Two steel frame plates, 10 mm thick, stand 97 mm apart in a robot's shoulder. Four crossbars are welded between them at their edges, to hold the distance, and three of them also take the screws of a 1.5 mm sheet skin. The skin lies directly on the plates' edges. On three bars it is flat; on the fourth it curves to an inside radius of 158.5 mm about an axis parallel to the bar. M5 × 10 screws come through the skin 25 mm and 75 mm from the near plate's inner face. The skin carries only its own weight and a person's lean, but it comes off for service. All four should be one part, 240 a year.

A length of flat bar does this: 20 × 15 mm mild steel S235, sawn to 97 mm, drilled and tapped twice. It welds to the plates without preparation.

The curved place sets the width. Across 20 mm, a 158.5 mm radius rises only 0.3 mm, so the same flat bar serves there and the skin isn't pulled out of shape. A 40 mm bar would leave 1.3 mm.

The 15 mm depth gives each end 50 mm of weld, along its two 15 mm sides and its inner 20 mm side. The outer side gets none: it lies flush with the plates' edges, where a bead would lift the skin. The M5 threads go right through, so there is no blind hole to clear of chips or paint. The screws use over 8 mm of thread, which stands up to being opened often; thin sheet would strip.

The model, in CadQuery:

```python
"""Frame tie. It lies along y, and the near plate's inner face is y = -50; the holes are 25 mm from that end and 22 mm from the far one."""

import cadquery as cq

FRAME_T = 10
NEAR_PLATE_Y = -60
FAR_PLATE_Y = 47
TIE_W = 20
TIE_T = 15
TIE_SCREWS = (-25, 25)


def make_frame_tie():  # its outer face is z = 0
    return (
        cq.Workplane("XY", origin=(0, NEAR_PLATE_Y + FRAME_T, 0))
        .box(TIE_W, FAR_PLATE_Y - NEAR_PLATE_Y - FRAME_T, TIE_T, centered=(True, False, False))
        .translate((0, 0, -TIE_T))
        .cut(
            cq.Workplane("XY")
            .pushPoints([(0, y) for y in TIE_SCREWS])
            .circle(5 / 2)
            .extrude(-TIE_T)
        )
    )


result = make_frame_tie()
```
